Twelve coils, four in series for each phase, drive a servo motor. Each is wound by needle round an insulated tooth. Datum: the motor's axis at y = 0, the tooth's centreline along y, mid-stack at z = 0, rear toward −z.

- The tooth's insulation is 12.5 wide. Its ends are rounded to R6.25 about z = −36 and z = +39.
- Cheeks leave y = 41.1 to 52.2 for the wire, and stand to z = ±50.5. At the rear, the outer cheek reaches out to y = 54.1. A slot through it lets the wire's start out: 1.9 wide about x = 6.94, and open rearward from z = −37.2.
- The neighbouring coils lie 30° round the axis. The needle needs a 3 mm lane between them.
- Each phase needs 88 turns and carries 9 A continuously, 27 A at peak.
- Both ends leave rearward through 1.7 mm holes in a board whose far face is at z = −52.1. The holes are at (6.94, 55.5) and (−9.7, 44.6).
- 240,000 coils a year.

Four coils share 88 turns, so each has 22. Enamelled copper of 1.3 mm carries 9 A at 6.8 A/mm² and is 1.36 mm over the enamel. At a pitch of 1.38 mm, eight turns just fill the 11.1 mm between the cheeks.

That makes three layers of 8, 8 and 6. The short layer leaves out the two turns nearest the bore, where neighbouring coils come closest. The lane there is 3.0 mm; a full third layer would cut it to about 1.6 mm.

The wire starts beside the outer cheek, works inward, back out and inward again, and ends two places short of the inner cheek, in line with its hole. The turns cross from one place to the next at the rear end only, so the front end turns stay plain half circles.

A turn averages about 204 mm, so a coil takes 4.5 m of wire and has about 0.06 ohm cold. Both tails run 1 mm past the board for soldering.

The model, in CadQuery:

```python
"""Stator coil."""

from math import hypot, sqrt
import cadquery as cq

SHEET = 0.5
SHEETS = 144
STACK_L = SHEET * SHEETS
TIP_BACK = 40.1
WIRE, ENAMEL, WIRE_PITCH = 1.3, 0.03, 1.38  # grade 1 winding wire
TURNS = (8, 8, 6)  # by layer; the short one leaves the winder's needle a 3 mm lane
LINER = 0.95
BARREL_HALF = 6.25
CHEEK_H = 14.5
CAP_RISE = 3
CROSSING_RISE, START_RISE, START_BEND_R = 0.8, 1.2, 2
COIL_HALF = BARREL_HALF + WIRE_PITCH / 2
COIL_INNER = TIP_BACK + 0.1 + LINER + WIRE_PITCH / 2
COIL_START = (COIL_HALF, COIL_INNER + (TURNS[0] - 1) * WIRE_PITCH + 2 * START_BEND_R)
BOARD_T = 1.6


def coil_path():
    """The wire's centre line, as lines (two points) and arcs (three). Turns cross over at the rear end."""
    end, front, tip, r = STACK_L / 2, STACK_L / 2 + CAP_RISE, -STACK_L / 2 - CHEEK_H - BOARD_T - 1, START_BEND_R
    places = [(layer, k) for layer, count in enumerate(TURNS) for k in range(TURNS[0] - count, TURNS[0])[::1 if layer % 2 else -1]]
    turns = [(COIL_HALF + layer * WIRE_PITCH, COIL_INNER + k * WIRE_PITCH, layer) for layer, k in places]
    (x, y), z, cut = COIL_START, -end - START_RISE, r * (1 - sqrt(0.5))
    path = [[(x, y, tip), (x, y, z - 2 * r)], [(x, y, z - 2 * r), (x, y - cut, z - r - cut), (x, y - r, z - r)], [(x, y - r, z - r), (x, y - 2 * r + cut, z - r + cut), (x, y - 2 * r, z)]]
    for (a, y, layer), after in zip(turns, turns[1:] + [None]):
        path += [[(a, y, z), (a, y, front)], [(a, y, front), (0, y, front + a), (-a, y, front)]]
        z = -end - (layer + after[2]) * CROSSING_RISE if after else tip
        path.append([(-a, y, front), (-a, y, z)])
        if after:
            b, v, _ = after
            path.append([(-a, y, z), ((b - a) / 2, (y + v) / 2, z - hypot(a + b, v - y) / 2), (b, v, z)])
    return path


path = coil_path()
edges = []
for points in path:
    make = cq.Edge.makeLine if len(points) == 2 else cq.Edge.makeThreePointArc
    edges.append(make(*(cq.Vector(*p) for p in points)))
wire = cq.Workplane(obj=cq.Wire.assembleEdges(edges))

result = (
    cq.Workplane("XY", origin=path[0][0])
    .circle(WIRE / 2 + ENAMEL)
    .sweep(wire, transition="transformed")
)
```
